- A benchtop coater's control panel is fixed only along its lower edge. This part stays its top right corner to the chassis, against fingers that press switch and button with a few newtons.
- Datum (mm): x from the machine's middle, y from the cover's front edge, z from the bench.
- Panel: back face at y 14.5; M3 stud at x 84, z 236, with a collar 4.5 across and 0.8 high at its root.
- Chassis: upright side flange, inner face at x 96.9, top at z 39; M3 studs at y 80 and 130, z 30. The bend at its foot ends at z 20.
- Between them a ledge reaches back to y 46, from z 124.5 to 127.5.
- Cover: inside faces at x 98.5 and z 252.5, joined by a radius of 5.
- Indoors, inside the cabinet. 200 a year.

The stay links a stud behind the panel to two studs low on the chassis, past a ledge that sticks out between them. A flat strut with one bend does it: laser-cut from 1.5 mm galvanised sheet, which needs no paint inside the cabinet.

The strut lies flat on the chassis flange, so a push on the panel loads it edgewise, where sheet is stiff. Each 10 N at the upper stud puts 10 × 206 / 50 = 41 N on each lower one. The foot is therefore 64 mm wide and takes in both studs, and the strut narrows upward.

It leans forward, and its front edge passes 1.7 mm behind the ledge. At the top a 22 mm square tab turns in behind the panel. Its 5.2 mm hole clears the stud's collar, so the tab lies flat. The lower holes are 3.6 mm, which leaves play to set the panel upright. The top ends at z 247, just below the cover's corner radius.

The part in build123d (millimetres):

```python
"""Right brace."""

from build123d import *

SHEET, BEND_R = 1.5, 1.5
BEND = SHEET + BEND_R
WIDTH = 200
TOP_Z = 254
COVER_R = 5
CEILING_Z = TOP_Z - SHEET
INNER_X = WIDTH / 2 - SHEET - 0.1  # room for the powder coat
PANEL_Y = 13
PANEL_TOP_Z = CEILING_Z - 0.5
FLANGE, TIP_R = 22, 2
SIDES = (-1, 1)
BRACE_LOW = [(80, 30), (130, 30)]  # y, z
BRACE_X, BRACE_TOP_Z, BRACE_EDGE = INNER_X - SHEET, PANEL_TOP_Z - COVER_R, 7
PANEL_STUDS = [(s * 84, BRACE_TOP_Z - FLANGE / 2) for s in SIDES]  # x, z
WELD_STUD_COLLAR = (4.5, 0.8)


def folded(plane, corners, radius=BEND_R, thickness=SHEET):
    """The section of sheet with square folds; corners run along one face, with the metal on their left."""
    points = [Vector(*corner) for corner in corners]
    ways = [(b - a).normalized() for a, b in zip(points, points[1:])]
    lefts = [Vector(-way.Y, way.X) * thickness for way in ways]
    others = [p + a + b for p, a, b in zip(points, [Vector(), *lefts], [*lefts, Vector()])]
    with BuildSketch(plane) as section:
        Polygon(*points, *reversed(others), align=None)
        for point, other, a, b in zip(points[1:], others[1:], ways, ways[1:]):
            outside, inside = (point, other) if a.cross(b).Z > 0 else (other, point)
            fillet(section.vertices().sort_by_distance(inside)[0], radius)
            fillet(section.vertices().sort_by_distance(outside)[0], radius + thickness)
    return section.sketch


def tips(edges, axis, at, thickness=SHEET):
    """The edges through the sheet at the corners of a flange that ends there."""
    return edges.filter_by_position(axis, at - 0.01, at + 0.01).filter_by(lambda edge: abs(edge.length - thickness) < 0.01)


# Stays the top of the control panel on the chassis; x runs from the outside of its fold, z from its top
(front, low), (rear, _) = BRACE_LOW
low, edge, face = low - BRACE_TOP_Z, BRACE_EDGE, PANEL_Y + SHEET
with BuildPart() as brace:
    with BuildSketch(Plane.YZ) as strut:
        Polygon((front - edge, low - edge), (rear + edge, low - edge), (rear + edge, low + edge), (face + FLANGE, 0),
                (face + 2 * BEND, 0), (face + 2 * BEND, -FLANGE), (front - edge, low + edge), align=None)
        fillet(strut.vertices().sort_by(Axis.Y)[:4], 4)
        with Locations((front, low), (rear, low)):
            Circle(1.8, mode=Mode.SUBTRACT)
    extrude(amount=-SHEET)
    extrude(folded(Plane.XY, [(-FLANGE, face), (0, face), (0, face + FLANGE)]), -FLANGE)
    fillet(tips(brace.edges(), Axis.X, -FLANGE), TIP_R)
    with BuildSketch(Plane.XZ.offset(-face)), Locations((-BRACE_X, -BRACE_TOP_Z)), Locations(PANEL_STUDS[1]):
        Circle(WELD_STUD_COLLAR[0] / 2 + 0.35)
    extrude(amount=-SHEET, mode=Mode.SUBTRACT)

result = brace.part
```
